Design the side plate of an angle bracket that holds a gantry's bed on its stand. Datum is the cheek's upper outer corner. A horizontal plate, 208 mm long, lies on the cheek's top edge. A hollow leg, 25 mm thick overall, runs down 337 mm from the same corner. The cheek closes one side of it and joins it to the horizontal plate.

Each cheek carries up to 270 N downward, centred 104 mm from the outer face. In an emergency stop it also takes 179 N horizontally, 90 mm above its top edge. The leg's upper bolts sit 171.5 to 226.5 mm below the top, depending on the height set. Fitters must get at their heads on the leg's inner face, which can reach up to 160 mm below the top. Indoor use. There are two on each of two brackets, so 200 a year.

A triangle under the top plate carries the bending, and a narrow strip closes the leg. Both are one piece of 5 mm S235, laser-cut, welded and zinc-plated with the bracket.

The top edge is 208 long. The free end is 16 deep, and the lower edge slopes to 100 deep where it meets the leg. There the moment is about 46 N m on a section modulus of 5 × 100²/6 = 8,333 mm³, or 6 MPa. Below that point the strip is 25 wide. At the upper bolts, at most 226.5 mm down, the moment is about 81 N m. Even without help from the leg's other walls the strip would see 81,000/521 = 155 MPa, below the yield of 235. Ending the slope at 100 leaves 60 mm free above the highest bolt head for hand and key.

The part in CadQuery (millimetres):

```python
"""Bracket cheek."""

import cadquery as cq

BRACKET_L = 208
BRACKET_H = 337
BRACKET_LEG = 25
BRACKET_T = 5
BRACKET_NOSE, BRACKET_KNEE = 16, 100

result = (
    cq.Workplane("XZ")
    .polyline([
        (0, 0),
        (-BRACKET_L, 0),
        (-BRACKET_L, -BRACKET_NOSE),
        (-BRACKET_LEG, -BRACKET_KNEE),
        (-BRACKET_LEG, -BRACKET_H),
        (0, -BRACKET_H),
    ])
    .close()
    .extrude(BRACKET_T / 2, both=True)
)
```
